A robot vacuum cleaner rests its nose on a swivelling roller. This part joins the roller to the swivel stem and turns freely with it. Heights are from the floor, distances from the swivel's axis.

- It turns in a round well, 42 mm across, with its roof at 30 mm.
- Stem: 4 mm steel shank reaching down to 21.5 mm; a 7 mm collar on it has its underside at 28 mm.
- Roller: 18 mm diameter, 14 mm wide, axle 10 mm behind the swivel and 9 mm high, on a 3 by 22 mm steel pin.
- Load: 65 N down on the roller when somebody leans on the robot; about 5 N in use.
- Sills and rug edges of 5 mm must pass beneath.
- Hair and grit come up from the floor.
- 100,000 a year.

Sills of 5 mm decide the lower edge: the bottom is at 5.5 mm, and its rim is rounded by 8 mm so that it slides over rug edges. A round bowl of 20 mm radius leaves 1 mm to the well all round, with no corner for hair to wind on.

It is moulded in acetal, which is tough and slides well where the roller touches it. Walls are 1.8 mm. The roller has 0.4 mm on each side and 1 mm above.

The pin is pressed into a 2.96 mm bore that is blind at one end, which sets its depth. Each side holds 3.6 mm of it, so 65 N gives 32.5 / (3 × 3.6) = 3.0 MPa. The stem is pressed into a 3.92 mm hole, 7.2 mm deep, in a boss that ends under the collar at 28 mm. The collar therefore sets the height.

The part in CadQuery (millimetres):

```python
"""Caster cup. Built on the swivel's axis; the roller trails toward -y."""

from math import radians, tan
import cadquery as cq

THIN = 1.8
DRAFT = 0.6  # degrees on hidden faces
GRIP = 0.08
CASTER_R = 20
CASTER_Z = 30
CASTER_TRAIL, CASTER_ROLLER, CASTER_PIN = 10, (18, 14), (3, 22)
STEM_D = 4
STEM_COLLAR = (7, -2, -0.5)


def slope(angle):
    return tan(radians(angle))


def tight(d):
    """The hole in plastic that grips a steel pin or shaft."""
    return round(d - min(GRIP, 0.014 * d), 2)


def post(d, root, tip):
    """A round post along z, d across at its tip and wider at its root."""
    high = tip - root
    return (
        cq.Workplane("XY", origin=(0, 0, root))
        .circle(d / 2 + high * slope(DRAFT))
        .extrude(high, taper=DRAFT)
    )


def block(x, y, root, tip, r=0):
    """A block that spans x and y at its tip and is wider at its root; r rounds its corners."""
    grow = (tip - root) * slope(DRAFT)
    plan = cq.Sketch().rect(x[1] - x[0] + 2 * grow, y[1] - y[0] + 2 * grow)
    if r:
        plan = plan.vertices().fillet(r + grow).reset()
    return (
        cq.Workplane("XY", origin=(sum(x) / 2, sum(y) / 2, root))
        .placeSketch(plan)
        .extrude(tip - root, taper=DRAFT)
    )


def span(size, middle=0):
    return middle - size / 2, middle + size / 2


def turned(*points):
    """Revolves an outline of (radius, z) about z."""
    return cq.Workplane("XZ").polyline(points).close().revolve(360, (0, 0), (0, 1))


def caster_pocket():
    d, wide = CASTER_ROLLER
    room = block(span(wide + 0.6), (-CASTER_R - 3, d / 2 + 0.8 - CASTER_TRAIL), 0, d + 1, r=2)
    return room.union(post(STEM_D + 0.6, 0, d + 1))


def caster_bore():
    d, long = CASTER_PIN
    return (
        cq.Workplane("XY", origin=(0, -CASTER_TRAIL, CASTER_ROLLER[0] / 2))
        .polyline([
            (-long / 2, 0),
            (-long / 2, tight(d) / 2),
            (long / 2, tight(d) / 2),
            (long / 2 + 0.6, d / 2 + 0.2),
            (CASTER_R + 1, d / 2 + 0.3),
            (CASTER_R + 1, 0),
        ])
        .close()
        .revolve(360, (0, 0), (1, 0))
    )


(d, wide), low, top = CASTER_ROLLER, 5.5, CASTER_Z - 2.5


def bowl(inset):
    return (
        turned((0, low + inset), (CASTER_R - 0.4 - inset, low + inset), (CASTER_R - inset, top), (0, top))
        .faces("<Z")
        .edges()
        .fillet(8 - inset)
    )


outside = bowl(0)
mouth, floor = CASTER_Z + STEM_COLLAR[1], d + 2.8
stem_r, lead = (STEM_D - GRIP) / 2, 0.3

result = (
    outside.cut(bowl(THIN))
    .union(block(span(wide + 4.4), (-CASTER_R - 4, d / 2 + 2.6 - CASTER_TRAIL), low + 1, d + 2.8, r=3.8))
    .union(block(span(2 * CASTER_R), span(5.4, -CASTER_TRAIL), low + 1, d / 2 + 3))
    .intersect(outside)
    .union(post(STEM_D + 4, low + 1, mouth))
    .cut(turned((0, mouth), (stem_r + lead, mouth), (stem_r, mouth - lead), (stem_r, floor), (0, floor)))
    .cut(caster_pocket())
    .cut(caster_bore())
)
```
